Turning base of a robot arm, 3,000 a year. Datum: base axis, floor z 0, x forward, y left.

- Base reducer: face z 306, spigot 210, 14 M10 on 230; gear 200 across, up to z 355. Above: bearing 95, z 357–367; seal 75, z 373–381; fixed tube 60.
- Base motor, shaft down: x 15.2, y 124.1, face z 384.
- Shoulder axis: x 150, z 525. Motor face y 0; reducer face y −62, spigot 186, 16 M10 on 205.
- Motors: spigot 110, four M8 on 145. A cover encloses them from the left, with M5 screws at (x, y, z) (238, 61, 527), (217.3, 97, 433), (165, 61, 621); its bracket has M5 at x 2 and 20, z 623, on face y 50.
- Stop dog: x −137, seat z 335, M12 at y ±37, 18 kN.
- Arm's buffer: 38 across, 200 from the shoulder, y −80 to −59; stop it 162° forward. Rear buffer: M8 at x −72, y −120, z 391.
- Cable clamp: z 366, M8 at (34, −110), (54, −102).
- Setting pin for the base axis's zero: 8 mm, down through the deck into the foot at x −105.6, y −82.5.

Emergency shoulder torque: 6,600 N·m. Our boring head stops at 100 mm.

Two reducers at right angles have to stay square under 6,600 N·m, so deck and shoulder are one ductile iron casting. It is sand-cast on its side, with cores for both gear chambers.

A 290 mm deck carries the base reducer. From it a column rises to the shoulder on the right, and stays open to the left, so both motors can be fitted and changed from there. A web behind the shoulder motor has a window for the wires.

The 210, 186 and 110 mm pilots must centre gears, and the boring head can't reach them, so they are ground. A 76 mm datum bore, cut from the reducer's side, lets the shoulder motor's pilot be lined up from the other side.

The stop dog hangs through a notch in the back of the deck, with its head on a milled seat. A cast lug meets the arm's buffer in front, and a separate post carries the rear one. Ports let grease in and out of the base chamber, and into the shoulder's, whose outlet is in the arm.

The pads for the two M10 lifting eyes are cast with 3 mm of stock on top and faced flat at z 646. Left with their cast draft, 1.2° to both sides of a ridge, they wouldn't let an eye's collar seat flat, and a slanting pull could bend its shank.

CAD program (CadQuery, mm):

```python
"""Turret."""

import math
import cadquery as cq

SHOULDER = (150, 525)
CENTRE = (0, 0)
DRAFT = math.tan(math.radians(1.2))
STOCK = 3  # on cast faces that are machined
NIP = 0.15  # half of the room left above the centre gear's bearing
LEAD_IN = 0.5
SHELL, COVER_GAP = 3, 1.2  # moulded covers, and their room over a lip as cast
PITCH = {5: 0.8, 8: 1.25, 10: 1.5, 12: 1.75}
WAYS = {"+X": (1, 0, 0), "-X": (-1, 0, 0), "+Y": (0, 1, 0), "-Y": (0, -1, 0), "+Z": (0, 0, 1), "-Z": (0, 0, -1)}
PLANES = {"X": "YZ", "Y": "XZ", "Z": "XY"}


def spot(axis, at, u=0, v=0):
    """The point at that place along an axis; u and v are the other two coordinates, in the order x, y, z."""
    return {"X": (at, u, v), "Y": (u, at, v), "Z": (u, v, at)}[axis[-1]]


def on(way, at, point=CENTRE):
    """A place whose z points that way."""
    x_dir = (0, 1, 0) if way[1] == "X" else (1, 0, 0)
    return cq.Location(cq.Plane(origin=spot(way, at, *point), xDir=x_dir, normal=WAYS[way]))


def polar(radius, angles, centre=CENTRE):
    return [(centre[0] + radius * math.cos(math.radians(a)), centre[1] + radius * math.sin(math.radians(a))) for a in angles]


def circle_of(count, diameter, start=0, centre=CENTRE):
    return polar(diameter / 2, [start + 360 * k / count for k in range(count)], centre)


def shifted(points, by):
    return [(u + by[0], v + by[1], *r) for u, v, *r in points]


def oblong(u0, u1, v0, v1, radius=0):
    return [(u0, v0, radius), (u1, v0, radius), (u1, v1, radius), (u0, v1, radius)]


def corners(points, inset=0):
    """Corners (u, v, radius) moved inward by inset: one point for a sharp corner, three along the arc of a round one."""
    flat = [complex(*p[:2]) for p in points]
    hand = math.copysign(1, sum((a.conjugate() * b).imag for a, b in zip(flat, flat[1:] + flat[:1])))
    found = []
    for before, here, after, point in zip(flat[-1:] + flat[:-1], flat, flat[1:] + flat[:1], points):
        come, go = (here - before) / abs(here - before), (after - here) / abs(after - here)
        turn = math.atan2((go / come).imag, (go / come).real)
        left, side = 1j * (come + go) / abs(come + go), math.copysign(1, turn)
        here += left * hand * inset / math.cos(turn / 2)
        radius = max(point[2] - inset * hand * side, 0.5) if point[2:] and point[2] else 0
        reach = radius * abs(math.tan(turn / 2))
        arc = [here - come * reach, here + left * side * radius * (1 / math.cos(turn / 2) - 1), here + go * reach] if radius else [here]
        found.append([(p.real, p.imag) for p in arc])
    return found


def outline(axis, at, points, inset=0):
    """A closed wire of lines and corner radii, square to an axis."""
    arcs = corners(points, inset)
    sketch = cq.Workplane(PLANES[axis], origin=spot(axis, at)).moveTo(*arcs[0][0])
    for arc, following in zip(arcs, arcs[1:] + arcs[:1]):
        if len(arc) == 3:
            sketch = sketch.threePointArc(arc[1], arc[2])
        sketch = sketch.lineTo(*following[0])
    return sketch.close()


def pad(axis, points, start, end):
    """Extrudes an outline along an axis."""
    length = start - end if axis == "Y" else end - start  # the normal of XZ is -Y
    return outline(axis, start, points).extrude(length)


def drafted(axis, points, parting, *stations, inset=0):
    """Lofts an outline with draft away from the parting. A station is a place, or (place, further inset) at a bevelled edge."""
    rows = [s if isinstance(s, tuple) else (s, 0) for s in stations]
    wires = [outline(axis, at, points, inset + more + abs(at - parting) * DRAFT).val() for at, more in rows]
    return cq.Workplane(obj=cq.Solid.makeLoft(wires, True))


def turned(section, axis="Z", centre=CENTRE):
    """Revolves a half section of corners (diameter, place along the axis, radius)."""
    solid = outline("Y", 0, [(d / 2, *rest) for d, *rest in section]).revolve(360, (0, 0, 0), (0, 1, 0))
    return cq.Workplane(obj=solid.val().moved(on("+" + axis, 0, centre)))


def sunk_at(way, points, top, section):
    """Round tools, one at each point, that reach down from the top."""
    tool = turned([(0, 0), *section]).val()
    return cq.Workplane().newObject([tool.moved(on(way, top, p)) for p in points])


def bore(way, points, d, top, floor, seat=False):
    """A seat has a lead-in."""
    depth = abs(top - floor)
    mouth = [(d + 2 * LEAD_IN, 0), (d, -LEAD_IN)] if seat else [(d, 0)]
    return sunk_at(way, points, top, [*mouth, (d, -depth), (0, -depth)])


def holes(way, points, d, top, floor, tip=0.18):
    """tip: the drill's point, per mm of its size"""
    depth = abs(top - floor)
    return sunk_at(way, points, top, [(d, 0), (d, -depth), (0, -depth - tip * d)])


def taps(way, points, d, top, floor, fine=None):
    pitch = fine or PITCH[d]
    depth = abs(top - floor)
    core, deep = d - pitch, depth + 2 * pitch
    return sunk_at(way, points, top, [(d, 0), (d, -depth), (core, -depth), (core, -deep), (0, -deep - 0.18 * core)])


STOP_RADIUS = 137
DECK_Z, DECK_D, CLAMP_Z, PLATFORM_Z = 306, 290, 366, 384
TURRET_PARTING = -45
SHOULDER_FACE = -62
SEAM_Y = 50
COLUMN = [(30, 333, 0), (193, 333, 6), (193, 385, 20), (240, 470, 80), (240, 623, 52), (62, 623, 52), (52, 440, 60), (30, 380, 0)]
TURRET_COVER = [(-62, 393, 22), (195, 393, 26), (238, 470, 80), (238, 621, 42), (92, 621, 30), (54, 654, 26), (-32, 654, 26), (-62, 622, 26)]
TURRET_SEAM = [(0, 300), (102, 300), (102, 388), (SEAM_Y, 525), (SEAM_Y, 700), (0, 700)]  # y, z: the casting's side of the joint
LIP = 20  # the casting reaches so far in under a cover
EYE_PADS = [SHOULDER[0] - 20, SHOULDER[0] + 22]
DOG_HALF = 51
DOG_SEAT = 335
REAR_BUFFER_AT = (-72, -120)
REAR_BUFFER_Z = 391
J2_PLUG, J2_PLUG_FACE = (-23, SHOULDER[1]), 50  # on the motor's side of the reducer


def turret_body():
    lip = (
        drafted("Y", TURRET_COVER, SEAM_Y, SEAM_Y - 4, SEAM_Y, 130, inset=SHELL + COVER_GAP)
        .intersect(pad("X", shifted(TURRET_SEAM, (LIP, 0)), -100, 260))
        .cut(pad("Y", [(-100, 300), (150, 300), (150, 590), (100, 590), (100, 670), (-100, 670)], 0, 140))
    )
    body = (
        drafted("Y", COLUMN, TURRET_PARTING, (-58, 3), -55, TURRET_PARTING, 110)
        .intersect(pad("X", [(-80, 300), *TURRET_SEAM[1:-1], (-80, 700)], 0, 260))
        .cut(pad("Z", [(0, SEAM_Y - 1), (96, SEAM_Y - 1), (100, 120), (0, 120)], 300, 700))
        .union(turned([(0, DECK_Z - STOCK), (DECK_D, DECK_Z - STOCK), (DECK_D - 2, 346, 6), (216, 374, 20), (0, 378)]))
        # motor platform
        .union(drafted("Y", oblong(-63, 86, 316, PLATFORM_Z + 8, 10), TURRET_PARTING, (-62, 8), TURRET_PARTING, 194, (198, 4)))
        # web behind the cover
        .union(drafted("Y", [(-62, 360, 0), (110, 360, 0), (110, 621, 0), *TURRET_COVER[4:]], SEAM_Y, (32, 6), 38, SEAM_Y, inset=0.3))
        .union(lip)
        .union(turned([(0, SHOULDER_FACE - STOCK), (231, SHOULDER_FACE - STOCK), (232, TURRET_PARTING), (231, -35, 6), (186, -22, 20),
                       (160, 10), (0, 10)], "Y", SHOULDER))
    )
    for x in EYE_PADS:
        body = body.union(drafted("Y", oblong(x - 14, x + 14, 600, 646 + STOCK, 2), TURRET_PARTING, -57, TURRET_PARTING, -24))
    return (
        body
        # J2 stop lug
        .union(drafted("Y", oblong(150, 192, 314, 362, 4), TURRET_PARTING, -78, TURRET_PARTING, -42))
        # seat of the cable clamp
        .union(drafted("Y", oblong(-18, 70, 338, CLAMP_Z + 5, 3), TURRET_PARTING, -123, -80))
        # zero mark pad
        .union(pad("Z", [(36, -120), (44, -145, 3), (78, -131, 3), (80, -100)], DECK_Z - STOCK, 336))
        .union(drafted("Y", oblong(-STOP_RADIUS - 15, -108, DECK_Z - STOCK - 1, DOG_SEAT + 5, 4), TURRET_PARTING,
                       -DOG_HALF - 1, TURRET_PARTING, DOG_HALF + 1))
        .union(drafted("Y", oblong(REAR_BUFFER_AT[0] - 23, REAR_BUFFER_AT[0] + 23, 312, REAR_BUFFER_Z + STOCK + 1, 3), TURRET_PARTING,
                       (REAR_BUFFER_AT[1] - 22, 2), REAR_BUFFER_AT[1] - 20, TURRET_PARTING))
        # round cast boss that widens toward its root
        .union(turned([(0, 62), (23, 62), (20, J2_PLUG_FACE - STOCK, 1.5), (0, J2_PLUG_FACE - STOCK)], "X", J2_PLUG))
    )


GEAR_MODULE, J1_PINION_TEETH, CENTRE_WHEEL_TEETH = 2, 27, 98
CENTRE_BEARING_OUTSIDE, CENTRE_BEARING_WIDTH = 95, 10
J1_SEAL_OUTSIDE = 75
MOTOR_PILOT, MOTOR_SPIGOT, MOTOR_CIRCLE = 110, 5, 145


def motor_screws(centre=CENTRE):
    return circle_of(4, MOTOR_CIRCLE, 45, centre)


J1_UNIT_LENGTH, J1_CASE_PILOT, J1_CASE_SCREWS = 68, 210, circle_of(14, 230)
J2_CASE_PILOT, J2_CASE_SCREWS = 186, circle_of(16, 205)
J1_SEAT = 246
J1_TOP = 386
J1_MOTOR = polar(GEAR_MODULE * (J1_PINION_TEETH + CENTRE_WHEEL_TEETH) / 2, [83])[0]
J2_MOTOR_Y = 0
CENTRE_GEAR_LENGTH = 63
CENTRE_GEAR_Z = J1_SEAT + J1_UNIT_LENGTH - CENTRE_BEARING_WIDTH


def port(name, way, points, face, through, sunk=6):
    """A spot-faced M10x1 hole for a plug."""
    out = 1 if way[0] == "+" else -1
    return {
        name + ", face": bore(way, points, 16, face + sunk * out, face),
        name: taps(way, points, 10, face, face - 12 * out, 1),
        name + ", passage": holes(way, points, 6, face - 12 * out, through),
    }


ZERO_RADIUS, ZERO_ANGLE = 134, 218  # at J1's zero an 8 mm setting pin drops through the deck into the foot
DECK_SCREWS = [(34, -110), (54, -102)]
WEB_WINDOW = oblong(-24, 46, 528, 612, 20)  # for the wires of the two large motors
WEB_TIE = 502
WEB_SLOTS = [oblong(-19, -7, WEB_TIE - 10, WEB_TIE + 10, 4), oblong(7, 19, WEB_TIE - 10, WEB_TIE + 10, 4)]  # for their cable tie
J1_PLUG, J1_INLET, J1_INLET_FACE = (-88, -28), (15, 350), 196
TURRET_COVER_SCREWS = [(238, 527, 61, 0), (217.34, 433, 97, -29.2), (165, 621, 61, 90)]
BRACKET_SCREWS = [(2, 623), (20, 623)]
DOG_SCREWS = [(-STOP_RADIUS, 37), (-STOP_RADIUS, -37)]
J2_MARK = 113.5
TURRET_CUTS = {
    "fixture holes": holes("-Z", polar(134, (135, 151, 209)), 6.6, DECK_Z - STOCK, 360),
    "underside": bore("-Z", [CENTRE], 322, DECK_Z - STOCK - 1, DECK_Z),
    "gear chamber and case pilot": bore("-Z", [CENTRE], J1_CASE_PILOT, DECK_Z, 358, seat=True),
    "centre gear bearing": bore("-Z", [CENTRE], CENTRE_BEARING_OUTSIDE + 0.02, 358, CENTRE_GEAR_Z + CENTRE_GEAR_LENGTH + 2 * NIP, seat=True),
    "relief": bore("-Z", [CENTRE], 86, 367, 369),
    "seal seat": bore("-Z", [CENTRE], J1_SEAL_OUTSIDE, 369, J1_TOP - 5, seat=True),
    "guard tube hole": bore("-Z", [CENTRE], 66, J1_TOP - 5, 393),
    "J1 case screws": taps("-Z", J1_CASE_SCREWS, 10, DECK_Z, DECK_Z + 17),
    "J1 zero hole": holes("-Z", polar(ZERO_RADIUS, [ZERO_ANGLE]), 8, DECK_Z, 360),
    "shoulder face": bore("-Y", [SHOULDER], 250, SHOULDER_FACE - STOCK, SHOULDER_FACE),
    "J2 case pilot": bore("-Y", [SHOULDER], J2_CASE_PILOT, SHOULDER_FACE, -50, seat=True),
    "datum for the motor's side": bore("-Y", [SHOULDER], 76, -18, J2_MOTOR_Y + STOCK + 1, seat=True),
    # one of a pair across a joint: at that axis's zero a 5 mm gauge lies in both
    "J2 zero notch": pad("Y", shifted(oblong(J2_MARK, J2_MARK + 14, -2.5, 2.5, 2), SHOULDER), SHOULDER_FACE, SHOULDER_FACE + 8),
    "J2 case screws": taps("-Y", shifted(J2_CASE_SCREWS, SHOULDER), 10, SHOULDER_FACE, SHOULDER_FACE + 16),
    "J2 motor seat": pad("Y", shifted(oblong(-67, 67, -67, 67, 12), SHOULDER), J2_MOTOR_Y + STOCK, J2_MOTOR_Y),
    "J2 motor pilot": bore("+Y", [SHOULDER], MOTOR_PILOT, J2_MOTOR_Y, J2_MOTOR_Y - MOTOR_SPIGOT, seat=True),
    "J2 motor screws": taps("+Y", motor_screws(SHOULDER), 8, J2_MOTOR_Y, J2_MOTOR_Y - 15),
    "bracket screws": taps("+Y", BRACKET_SCREWS, 5, SEAM_Y, SEAM_Y - 11),
    "J1 motor seat": pad("Z", [(-75, 66, 11), (76, 66, 11), (94, 96, 11), (94, 210, 11), (-75, 210, 11)], PLATFORM_Z + 6, PLATFORM_Z),
    "J1 motor pilot": bore("+Z", [J1_MOTOR], MOTOR_PILOT, PLATFORM_Z, PLATFORM_Z - MOTOR_SPIGOT, seat=True),
    "J1 motor screws": taps("+Z", motor_screws(J1_MOTOR), 8, PLATFORM_Z, PLATFORM_Z - 15),
    "clamp seat": pad("Z", oblong(-34, 110, -165, -90, 11), 377, CLAMP_Z),
    "clamp screws": taps("+Z", DECK_SCREWS, 8, CLAMP_Z, CLAMP_Z - 16),
    # the eyes' collars must sit flat
    "lifting eye seats": pad("Z", oblong(EYE_PADS[0] - 26, EYE_PADS[1] + 26, -69, -12, 11), 646 + STOCK + 1, 646),
    "lifting eyes": taps("+Z", [(x, -40) for x in EYE_PADS], 10, 646, 627),
    "notch for the stop dog": pad("Z", oblong(-166, 11.5 - STOP_RADIUS, -24, 24, 5.5), DECK_Z, DOG_SEAT + 1),
    "stop dog seat": pad("Z", oblong(-170, 10.5 - STOP_RADIUS, -86, 86, 11), 362, DOG_SEAT),
    "stop dog screws": taps("+Z", DOG_SCREWS, 12, DOG_SEAT, DOG_SEAT - 21),
    "rear buffer seat": bore("+Z", [REAR_BUFFER_AT], 66, REAR_BUFFER_Z + STOCK + 1, REAR_BUFFER_Z),
    "rear buffer stud": taps("+Z", [REAR_BUFFER_AT], 8, REAR_BUFFER_Z, REAR_BUFFER_Z - 25),
    **port("J1 pinion's grease port", "+Y", [J1_INLET], J1_INLET_FACE, 155),
    **port("J1 grease outlet", "+Z", [J1_PLUG], 373, 352),
    **port("J2 grease inlet", "-X", [J2_PLUG], J2_PLUG_FACE, 90, 14),
}


def cover_screw(x, z, y, angle, rim=SEAM_Y):
    """On the drafted wall of a moulded cover, square to it."""
    return (cq.Location((x, y, z), (0, 1, 0), 90 - angle)
            * cq.Location((0, 0, (rim - y) * DRAFT), (1, 0, 0), -math.degrees(math.atan(DRAFT))))


LIP_TAP = taps("+Z", [CENTRE], 5, 1 - SHELL, -19)
MARK_PAD, MARK_TAP = cq.Location((0, 0, 0), (0, 0, 1), -67.5), taps("+X", [(3, 320)], 5, 151, 141)  # screw for a mark plate


def turret_cores():
    waist = (
        turned([(0, DECK_Z - 6), (204, DECK_Z - 6), (204, 358), (60, 358), (60, 396), (0, 396)])
        .union(turned([(0, 330), (70, 330, 5), (70, 396), (0, 396)], "Z", J1_MOTOR))
        # run-out for the cutter
        .union(pad("Z", [(-70, SEAM_Y + 1), (90, SEAM_Y + 1), (90, 96), (72, 68), (-70, 71)], PLATFORM_Z - 2, 396))
    )
    shoulder = (
        turned([(0, -70), (178, -70), (178, -53), (130, -53), (130, -18, 6), (70, -18), (70, 10), (0, 10)], "Y", SHOULDER)
        .union(pad("Y", [(100, 404, 10), (184, 404, 10), (221, 460, 20), (222, 604, 26), (78, 604, 26), (78, 440, 20)], J2_MOTOR_Y + STOCK, 130))
        .union(pad("Y", [(112, 366, 8), (180, 350, 8), (180, 396, 8), (188, 424, 8), (100, 424, 8)], -44, 88))
        .union(pad("Y", [(52, 376, 8), (130, 376, 8), (130, 416, 8), (68, 446, 8)], -43, 22))
    )
    openings = [pad("Y", opening, 25, 60) for opening in (WEB_WINDOW, *WEB_SLOTS)]
    return [waist, shoulder, *openings]


part = turret_body()
for core in turret_cores():
    part = part.cut(core)
for tool in TURRET_CUTS.values():
    part = part.cut(tool, clean=False)
for screw in TURRET_COVER_SCREWS:
    part = part.cut(cq.Workplane(obj=LIP_TAP.val().moved(cover_screw(*screw))), clean=False)
part = part.cut(cq.Workplane(obj=MARK_TAP.val().moved(MARK_PAD)), clean=False)

result = part
```
